Beside each break of a 40 A, 440 V contactor, this part draws the arc off the contact tips and cools it until the current passes zero. It stands on the floor of a plastic chamber, in a pocket 15.7 mm wide that runs from 6.9 to 19.1 mm out from the pole's centre, and the cap's liners close the pocket 10.7 mm above the floor; the tips are 7 mm square, centred 11.5 mm out, and the arc starts between heights of 4 and 8 mm. A live copper strip, 8.2 mm wide and 2.5 mm thick, lies on the floor and leaves outwards with the hot gas flowing over it, while a live bridge 10 mm wide moves above it and ends 15.5 mm out; 1.2 million pieces a year are needed.

An arc is pulled towards iron by its own magnetic field, so the plate is steel and stands round the break on three sides. It is blanked from 1 mm DC01, folded to a U, and zinc plated against rust.

The U is 15.4 mm wide and 12 mm long, and fills its pocket with little play. Inside it is 13.4 mm wide, which leaves 1.7 mm beside the bridge and 2.6 mm beside the strip. The back's inner face is 18 mm out, 2.5 mm beyond the bridge's end. 

At 10.5 mm high it covers the whole break, and the liners hold it down with 0.2 mm of play. The back starts only 4.5 mm above the floor. The strip passes under it, with 2 mm left over the copper for the gas to leave; a full back would short to the strip and shut the gas in.

The plate is symmetrical, so one shape serves both ends of every pole.

The part in FreeCAD (millimetres):

```python
"""Arc plate."""

import FreeCAD as App
import Part
from FreeCAD import Vector

SHELF = 77.5
ARC_T, ARC_W, ARC_Y, ARC_TOP, ARC_FOOT = 1, 15.4, (7, 19), 88, (8.5, 4.5)


def rounded(width, back, height, r):
    """A block from the front of the plate to back, with its two upright back edges rounded."""
    block = Part.makeBox(width, back - ARC_Y[0], height, Vector(-width / 2, ARC_Y[0], 0))
    edges = [
        e for e in block.Edges
        if abs(e.CenterOfMass.y - back) < 0.01 and abs(e.CenterOfMass.z - height / 2) < 0.01
    ]
    return block.makeFillet(r, edges)


height = ARC_TOP - SHELF
outer = rounded(ARC_W, ARC_Y[1], height, 2 * ARC_T)
inner = rounded(ARC_W - 2 * ARC_T, ARC_Y[1] - ARC_T, height, ARC_T)
plate = outer.cut(inner)

foot_y = ARC_Y[0] + ARC_FOOT[0]
plate = plate.cut(Part.makeBox(ARC_W, ARC_Y[1] - foot_y, ARC_FOOT[1], Vector(-ARC_W / 2, foot_y, 0)))

result = plate.removeSplitter()
Part.show(result)
```
